This watertight box holds a pool robot's motors and electronics under a flat cover, against 20 kPa of water.

Sizes are in mm, measured sideways from the robot's middle, rearward from the front feet and upward from their soles. Four feet, 7.5 across, stand 72 to each side, at 0 and 55. Output shafts leave at 11 rearward and 47 up on the left, 33 and 83 on the right. Each needs two 22 × 7 seals in line with a motor mount's 20.5 nose. Each mount stands 19.5 below its shaft on two screws, 92.5 sideways and 14.5 to either side. The 36 round gear motors reach 35.5 past the middle. A 57 round pump motor, 32 rearward, hangs from the cover at 164 down to 104. A 128 × 60 × 10 steel bar lies inside.

Gears start 139 sideways; below 32 a wall stands 75 rearward. 20,000 a year.

Pressure sets the walls. A plain 3 mm wall that spans the box's 154 mm of height would see about 40 MPa, and plastic creeps under a steady load. Eight ribs, 24 mm apart, run down both long walls, 9.7 mm deep, and under the floor, 6 mm deep. They bring the stress to 13 MPa at mid-height. At the lower rear they step in to clear the wall there, and see about 18 MPa.

I mould the box in PC-ABS for toughness. Each shaft gets one stepped bore, made by one slide: 21.92 mm to grip the seals, then 20.6 mm for the mount's nose. Seals and shaft are therefore in line by the tool, not by assembly.

The right shaft is 36 mm higher than the left, so the floor rises by the same 36 mm under its mount. Both mounts then stand on bosses of equal height.

A flange 10 mm wide broadens the rim, which has a groove 2.3 mm deep for a 3 mm sealing cord. The 14 screw bosses outside it keep the cover down evenly.

CAD program (CadQuery, mm):

```python
"""Motor box. X runs to the robot's left, Y to its rear, Z up; the soles of the front feet are at y = 56, z = 32."""

import cadquery as cq
from math import cos, radians, sin, sqrt, tan

SIDES = (1, -1)
WALL = 2.5
DRAFT = 1
FINE_DRAFT = 0.6
CORNER_R, ROOT_R = WALL / 2, 0.7  # inside corners between walls; roots of ribs, bosses and teeth
PILOT_D = 2.8
BOSS_D = 7.5
GRIP = 0.08
PULLEY_AT = (45, 117)
LIP_SEAL = (8, 22, 7)
MODULE = 2
PINION_TEETH = 20
GEAR_TEETH = 24
MESH_PLAY = 0.25
CENTRES = MODULE * (PINION_TEETH + GEAR_TEETH) / 2 + MESH_PLAY
MOTOR_ANGLE = {1: -60, -1: -3}  # from the pulley to each output shaft
MOTOR_AT = {s: (PULLEY_AT[0] + CENTRES * cos(radians(a)), PULLEY_AT[1] + CENTRES * sin(radians(a))) for s, a in MOTOR_ANGLE.items()}
REAR_STEP = (134, 62)  # of the wall that the ribs clear at the lower rear
BOX_OUTLINE = (116, 41, 126, 12, 12)
BOX_WALL, BOX_BOTTOM, BOX_TOP, BOX_FLANGE = 3, 42, 196, 10
BOX_CORNER_R = BOX_WALL / 2
BOX_STEP, BOX_STEP_X = MOTOR_AT[-1][1] - MOTOR_AT[1][1], -89.5  # the floor rises under the upper motor's mount
BOX_RIBS, BOX_RIB_STEP, BOX_RIB_DEPTH, BOX_RIB_FOOT = 8, 24, 9.7, 36  # against the 20 kPa of 2 m of water
BOX_FEET = [(s * 72, y) for s in SIDES for y in (56, 111)]
BOX_FOOT_Z = 32
BOX_SCREWS = [(x, y) for x in (-113, -72, -24, 24, 72, 113) for y in ((38.5, 128.5) if abs(x) > 100 else (35, 132))] + [(122, 90), (-122, 64)]
GASKET_DEPTH = 2.3
GASKET_GROOVE = 3.9
GASKET_OFFSET = 0.4
GASKET_CORNER_R = 0.6
SEAL_SEAT_X = (123, 138)
MOUNT_DROP = 19.5
MOUNT_HOLES = (92.5, 14.5)  # out from the robot's middle, to each side
MOUNT_NOSE_D, MOUNT_NOSE_X, MOUNT_PLAY = 20.5, (111, 122.5), 0.1  # its nose is centred in the bore that holds the seals
BALLAST_Y = 84
BALLAST_SCREWS = (-22, 22)


def lean(height, draft=DRAFT):
    return abs(height) * tan(radians(draft))


def turned(*points):
    """Half section (radius, z), revolved about Z."""
    return cq.Workplane("XZ").polyline(points).close().revolve(360, (0, 0, 0), (0, 1, 0))


def boss(d, root, tip, draft=DRAFT):
    """Round boss, d across at its tip and wider at its root."""
    return turned((0, root), (d / 2 + lean(tip - root, draft), root), (d / 2, tip), (0, tip))


def bore(d, mouth, floor, lead=0.0):
    """Straight hole, with a lead-in chamfer at its mouth."""
    inward = lead if floor > mouth else -lead
    return turned((0, mouth), *([(d / 2 + lead, mouth)] if lead else []), (d / 2, mouth + inward), (d / 2, floor), (0, floor))


def grown(outline, by):
    half, front, rear, front_r, rear_r = outline
    return half + by, front - by, rear + by, front_r + by, rear_r + by


def plan(outline, z):
    """An outline as a wire at height z."""
    half, front, rear, front_r, rear_r = outline
    f, r = front_r * (1 - sqrt(0.5)), rear_r * (1 - sqrt(0.5))
    return (
        cq.Workplane("XY", origin=(0, 0, z))
        .moveTo(half - front_r, front)
        .threePointArc((half - f, front + f), (half, front + front_r))
        .lineTo(half, rear - rear_r)
        .threePointArc((half - r, rear - r), (half - rear_r, rear))
        .lineTo(rear_r - half, rear)
        .threePointArc((r - half, rear - r), (-half, rear - rear_r))
        .lineTo(-half, front + front_r)
        .threePointArc((f - half, front + f), (front_r - half, front))
        .close()
        .val()
    )


def drafted(outline, root, tip, draft=DRAFT):
    """Prism that has the outline at its root and narrows toward its tip (or widens, with a negative draft)."""
    by = -abs(tip - root) * tan(radians(draft))
    return cq.Workplane(obj=cq.Solid.makeLoft([plan(outline, root), plan(grown(outline, by), tip)], True))


def placed(piece, points):
    """Copies of a piece at each (x, y)."""
    return cq.Workplane("XY").newObject([piece.val().translate(cq.Vector(x, y, 0)) for x, y in points])


def on_axes(piece):
    """Copies of a piece on both output shafts, its Z running outward from the robot's middle."""
    return cq.Workplane("XY").newObject(
        [piece.val().moved(cq.Location(cq.Plane((0, *at), (0, 1, 0), (s, 0, 0)))) for s, at in MOTOR_AT.items()]
    )


def rooted(piece, feature, r, lengthwise=False):
    """Adds a feature and rounds the edges along which it meets the piece; lengthwise, only those that don't run across the robot."""
    whole = piece.union(feature)
    outlines = cq.Compound.makeCompound(piece.edges().vals() + feature.edges().vals())
    edges = [e for e in whole.edges().vals() if cq.Vertex.makeVertex(*e.positionAt(0.4).toTuple()).distance(outlines) > 1e-4]
    if lengthwise:
        edges = [e for e in edges if abs(e.tangentAt(0.5).x) < 0.5]
    return whole.newObject(edges).fillet(r)


def mount_screws():
    return [(s * MOUNT_HOLES[0], y + k * MOUNT_HOLES[1], z - MOUNT_DROP) for s, (y, z) in MOTOR_AT.items() for k in SIDES]


def box_body(inset):
    """The box as a solid, or what lies that far inside it; its wall keeps its thickness round each corner."""
    top, floor, convex, concave = BOX_TOP + (5 if inset else 0), BOX_BOTTOM + inset, BOX_CORNER_R + BOX_WALL - inset, BOX_CORNER_R + inset
    step = BOX_STEP_X + inset
    upper = cq.Vector(step - lean(BOX_STEP, 2), 0, floor + BOX_STEP)
    lower = cq.Vector(step, 0, floor)
    points = [cq.Vector(-150, 0, floor + BOX_STEP), upper, lower, cq.Vector(150, 0, floor), cq.Vector(150, 0, 220), cq.Vector(-150, 0, 220)]
    view = cq.Face.makeFromWires(cq.Wire.makePolygon(points, close=True))
    for corner, r in ((upper, concave), (lower, convex)):
        view = view.fillet2D(r, [min(view.Vertices(), key=lambda v: (v.Center() - corner).Length)])
    return (
        drafted(grown(BOX_OUTLINE, lean(top - BOX_TOP, FINE_DRAFT) - inset), top, BOX_BOTTOM - 1, FINE_DRAFT)
        .intersect(cq.Workplane(obj=cq.Solid.extrudeLinear(view, cq.Vector(0, 150, 0))))
        .edges("|X")
        .edges("<Z")
        .fillet(convex)
    )


def seal_seats():
    """At each output shaft, one stepped bore for the nose of the motor's mount and for two lip seals."""
    start, end = SEAL_SEAT_X
    return on_axes(bore(LIP_SEAL[1] - GRIP, end, start, 0.6).union(bore(MOUNT_NOSE_D + MOUNT_PLAY, end, MOUNT_NOSE_X[0] - 2)))


def box_ribs(top):
    """Ribs that run down both long walls and under the floor; at the rear they step in, to clear the chassis."""
    front, rear, foot, step = BOX_OUTLINE[1] - BOX_RIB_DEPTH, BOX_OUTLINE[2] + BOX_RIB_DEPTH, BOX_RIB_FOOT, REAR_STEP[1] + 4

    def drop(z):
        return lean(top - z, FINE_DRAFT)

    view = (
        cq.Workplane("YZ")
        .polyline([(front, top), (front + drop(foot + 6), foot + 6), (front + 7, foot), (rear - 10, foot), (rear - 5.4, foot + 5),
                   (rear - 5, step), (rear - drop(step + 10), step + 10), (rear, top)])
        .close()
        .extrude(10, both=True)
    )
    blade = (
        cq.Workplane("XY", origin=(0, (front + rear) / 2, top))
        .rect(2 * 2.05, rear - front + 2)
        .workplane(offset=foot - top)
        .rect(2 * 0.65, rear - front + 2)
        .loft(ruled=True)
    )
    return placed(view.intersect(blade), [((k - (BOX_RIBS - 1) / 2) * BOX_RIB_STEP, 0) for k in range(BOX_RIBS)])


def gasket_groove():
    outer, inner = (grown(BOX_OUTLINE, GASKET_OFFSET + s * GASKET_GROOVE / 2) for s in SIDES)
    return (
        drafted(outer, BOX_TOP, BOX_TOP - GASKET_DEPTH)
        .cut(drafted(inner, BOX_TOP, BOX_TOP - GASKET_DEPTH, -DRAFT))
        .edges("<Z")
        .fillet(GASKET_CORNER_R)
    )


flange = BOX_TOP - 4.2
ballast = [(x, BALLAST_Y) for x in BALLAST_SCREWS]

box = rooted(box_body(0), drafted(grown(BOX_OUTLINE, BOX_FLANGE), BOX_TOP, flange), BOX_CORNER_R)
box = rooted(box, on_axes(boss(LIP_SEAL[1] + 2 * BOX_WALL, BOX_OUTLINE[0] - BOX_WALL - 1, SEAL_SEAT_X[1])), CORNER_R)
box = rooted(box, placed(boss(BOSS_D, BOX_BOTTOM + 1, BOX_FOOT_Z), BOX_FEET), CORNER_R)
box = rooted(box, placed(boss(BOSS_D, BOX_BOTTOM + 1, BOX_FOOT_Z + 0.5), ballast), ROOT_R)
box = rooted(box, box_ribs(flange + 1), ROOT_R, lengthwise=True)

box = (
    box.cut(box_body(BOX_WALL))
    .cut(seal_seats())
    .cut(gasket_groove())
    .union(placed(boss(BOSS_D - 0.5, flange + 1, BOX_TOP - 13), BOX_SCREWS))
    .cut(placed(bore(PILOT_D, BOX_TOP, BOX_TOP - 11, 0.4), BOX_SCREWS))
    .cut(placed(bore(PILOT_D, BOX_FOOT_Z, BOX_BOTTOM + 0.5, 0.4), BOX_FEET))
    .cut(placed(bore(PILOT_D, BOX_BOTTOM + BOX_WALL, BOX_FOOT_Z + 3, 0.4), ballast))
)

height = MOTOR_AT[1][1] - MOUNT_DROP - BOX_BOTTOM - BOX_WALL
for x, y, z in mount_screws():
    box = box.union(placed(boss(BOSS_D, z - height - 2, z), [(x, y)]))
    box = box.cut(placed(bore(PILOT_D, z, z - height + 1, 0.4), [(x, y)]))

result = box
```
